Design the renewable point of a root rake's tine. It is the first thing to meet the ground.

1. It lies on the tine's front edge: a flat 16 mm wide and 62 mm long, sloping down and forward at 38° to the ground. A step 13 mm high closes the flat's upper end.
2. The tine is only 6 mm deep at the flat's lower end, and that nose must be kept off the ground.
3. The owner replaces the point with a welder and a grinder. Allow for 8 mm fillets along both sides.
4. Worst load: 35 kN, horizontal and rearward, on the lower edge.
5. Stony, abrasive clay, down to -20 °C.
6. It should enter the soil easily.

The yearly number is 750.

Abrasion decides the material: 16 mm wear plate of 450 HB, in a grade that can still be welded and is tough at -20 °C.

The pad is 80 mm long. With a 1 mm weld gap at the step it passes the tine's end by 19 mm, so it shields the nose. Of the 35 kN, 21.5 kN acts square to the pad and 27.6 kN along it, on an edge 4 mm below the pad's middle: (21.5 kN × 19 mm + 27.6 kN × 4 mm) / (38 × 16² / 6) = 320 MPa in bending, plus about 45 MPa along it. The plate yields at about 1,200 MPa.

It tapers from 46 mm at the top to 36 mm at the nose. That is narrow enough to enter the soil, yet leaves at least 10 mm beside the tine for each fillet.

The outline is laser cut with 3 mm corners. The nose is then ground 20° underneath, which thins its face to 12 mm to enter the soil more easily. The pad slopes more steeply than that, at 38°, so the lower edge still touches first and the underside behind it clears the ground.

The part in CadQuery (millimetres):

```python
"""Wear tip. The nose points along -y, and is bevelled underneath. Its edge is the rake's lowest point."""

import math

import cadquery as cq

PLATE_T = 16                    # thickness of the wear plate
TIP_L, TIP_ROOT_W, TIP_NOSE_W, TIP_R = 80, 46, 36, 3
TIP_LAND, TIP_BEVEL = 12, 20

bevel_h = PLATE_T - TIP_LAND
bevel_l = bevel_h / math.tan(math.radians(TIP_BEVEL))

tip = (
    cq.Workplane("XY")
    .polyline([(-TIP_ROOT_W / 2, 0), (-TIP_NOSE_W / 2, -TIP_L), (TIP_NOSE_W / 2, -TIP_L), (TIP_ROOT_W / 2, 0)])
    .close()
    .extrude(PLATE_T)
    .edges("|Z")
    .fillet(TIP_R)
)

bevel = (
    cq.Workplane("YZ")
    .polyline([(-TIP_L, 0), (-TIP_L + bevel_l, 0), (-TIP_L, bevel_h)])
    .close()
    .extrude(TIP_ROOT_W / 2, both=True)
)

result = tip.cut(bevel)
```
